Four air openings meet at the joint between a rotary table's body and a flat plate in its end cover, and each needs sealing at 0.6 MPa. Behind the plate each passage joins the bore on the opposite side, which makes two circuits to keep from each other and from the outside. From the middle of the base edge, x across and y up, they are two 18 mm bores at (±15, 16), with 0.3 mm lead-ins, and two 3 mm passages at (±23, 30). The gap from plate to body is 1.6 mm. The space is a recess in the cover with radius 11 round the bores, straight across between them, 4.8 round the passages and 3.2 round three screws at (-8, 5.3) and (±16, 28.4). Its walls have 3.5 degrees of draft, and these radii are those at the cast face, from which 0.6 mm is then milled to make the joint face. The screw heads are 3 mm across and 0.6 high. The cover is carried on edge before it is fitted. One per unit, 20,000 a year, dry air.

Four loose rings would wander in an open recess, so I join four beads with a web in a single nitrile moulding. The beads are oval, 2 mm high and 1.3 wide, and the 1.6 mm gap squeezes them by 20%.

Round the bores they run at radius 10.05. Their inner edge is then at 9.4 mm, just outside the lead-in at 9.3. Round the passages the radius is 2.5.

The web is 1.2 mm thick, so it stays 0.2 mm clear of both faces and takes none of the clamping. It fills the drafted recess to within 0.1 mm and backs the beads against the wall when the air pushes them outward. Half-round nibs along its edge reach the recess's outline, and the draft makes them bite by about 0.1 mm, which holds the gasket in a cover on edge. Holes of 3.6 mm clear the screw heads.

The model, in CadQuery:

```python
"""End gasket. Four beads on a thinner web, which backs them against the wall of the recess and grips it with its nibs."""

from math import acos, atan2, cos, sin, sqrt
import cadquery as cq

EDGE = 0.3  # play round the screw heads
BORE_Y = 15
BORE_Z = 16
PORT_Y, PORT_Z = 23, 30
BEAD_W = 1.3
BEAD_H = 2
GROOVE_W = 1.9
NIB_D = 2
NIB_STEP = 12
WEB_T = 1.2
WEB_PLAY = 0.15
PASSAGE_BEAD_R = 2.5
POCKET_R, POCKET_TIP_R = 11, 4.8  # outline of the recess round bore and passage
CORE_R = 1.5
PLATE_LOBE_R = 3.2
PLATE_HEAD_D = 3
UPPER_PLATE_SCREW = (16, 28.4)  # one beside each passage
LOWER_PLATE_SCREW = (-8, 5.3)  # off the middle; turned over, the plate's lobe doesn't enter the recess


def pair(y, z):
    return [(-y, z), (y, z)]


PLATE_SCREWS = [LOWER_PLATE_SCREW, *pair(*UPPER_PLATE_SCREW)]
BORES = pair(BORE_Y, BORE_Z)
PASSAGES = pair(PORT_Y, PORT_Z)


def tangent_normal(first, second):
    """Outward normal of the line from one circle to the next, counterclockwise; inside corners have negative radii."""
    (start, r1), (end, r2) = first, second
    way = end - start
    ratio = max(-1.0, min(1.0, (r1 - r2) / way.Length))
    angle = atan2(way.y, way.x) - acos(ratio)
    return cq.Vector(cos(angle), sin(angle))


def lobe(screw, bore, normal):
    """A screw's lobe on a straight side of the recess, between its two rounded inside corners."""
    centre = cq.Vector(*screw)
    out = (bore - centre).dot(normal) + POCKET_R + CORE_R
    aside = sqrt((PLATE_LOBE_R + CORE_R) ** 2 - out**2)
    along = cq.Vector(-normal.y, normal.x)
    return [
        (centre + normal * out - along * aside, -CORE_R),
        (centre, PLATE_LOBE_R),
        (centre + normal * out + along * aside, -CORE_R),
    ]


def plate_outline(inset=0.0):
    """Counterclockwise from the outer side of the left passage."""
    left_bore, right_bore = [cq.Vector(*bore) for bore in BORES]
    tip = (cq.Vector(PORT_Y, PORT_Z), POCKET_TIP_R)
    normal = tangent_normal(tip, (right_bore, POCKET_R))
    reach = POCKET_R + CORE_R
    corner = right_bore + cq.Vector((1 - normal.y) / normal.x, 1) * reach
    upper = [tip, *lobe(UPPER_PLATE_SCREW, right_bore, normal), (corner, -CORE_R)]
    circles = [
        (left_bore, POCKET_R),
        *lobe(LOWER_PLATE_SCREW, left_bore, cq.Vector(0, -1)),
        (right_bore, POCKET_R),
        *upper,
        *[(cq.Vector(-c.x, c.y), r) for c, r in reversed(upper)],
    ]
    normals = [tangent_normal(circles[i - 1], circles[i]) for i in range(len(circles))]

    last, last_r = circles[-1]
    point = last + normals[0] * (last_r - inset)
    outline = cq.Workplane("XY").moveTo(point.x, point.y)
    for i, (centre, r) in enumerate(circles):
        radius = r - inset
        before, after = normals[i], normals[(i + 1) % len(circles)]
        start = centre + before * radius
        if (start - point).Length > 1e-4:
            outline = outline.lineTo(start.x, start.y)
        middle = centre + (before + after).normalized() * radius
        point = centre + after * radius
        outline = outline.threePointArc((middle.x, middle.y), (point.x, point.y))
    return outline.close()


def along(path):
    """Evenly spaced places for nibs."""
    count = round(path.Length() / NIB_STEP)
    return [path.positionAt((k + 0.5) / count).toTuple()[:2] for k in range(count)]


def bead_ring(radius):
    return (
        cq.Workplane("XZ")
        .pushPoints([(radius, 0)])
        .slot2D(BEAD_H, BEAD_W, 90)
        .revolve(360, (0, 0, 0), (0, 1, 0))
    )


beads = ((BORES, POCKET_R - GROOVE_W / 2), (PASSAGES, PASSAGE_BEAD_R))

nibs = (
    cq.Workplane("XY")
    .pushPoints(along(plate_outline(NIB_D / 2).val()))
    .circle(NIB_D / 2)
    .extrude(WEB_T)
)
gasket = plate_outline(WEB_PLAY).extrude(WEB_T).union(nibs)
for centres, radius in (*beads, (PLATE_SCREWS, PLATE_HEAD_D / 2 + EDGE)):
    gasket = gasket.cut(cq.Workplane("XY").pushPoints(centres).circle(radius).extrude(WEB_T))
gasket = gasket.translate((0, 0, -WEB_T / 2))

for centres, radius in beads:
    for y, z in centres:
        gasket = gasket.union(bead_ring(radius).translate((y, z, 0)))

result = gasket
```
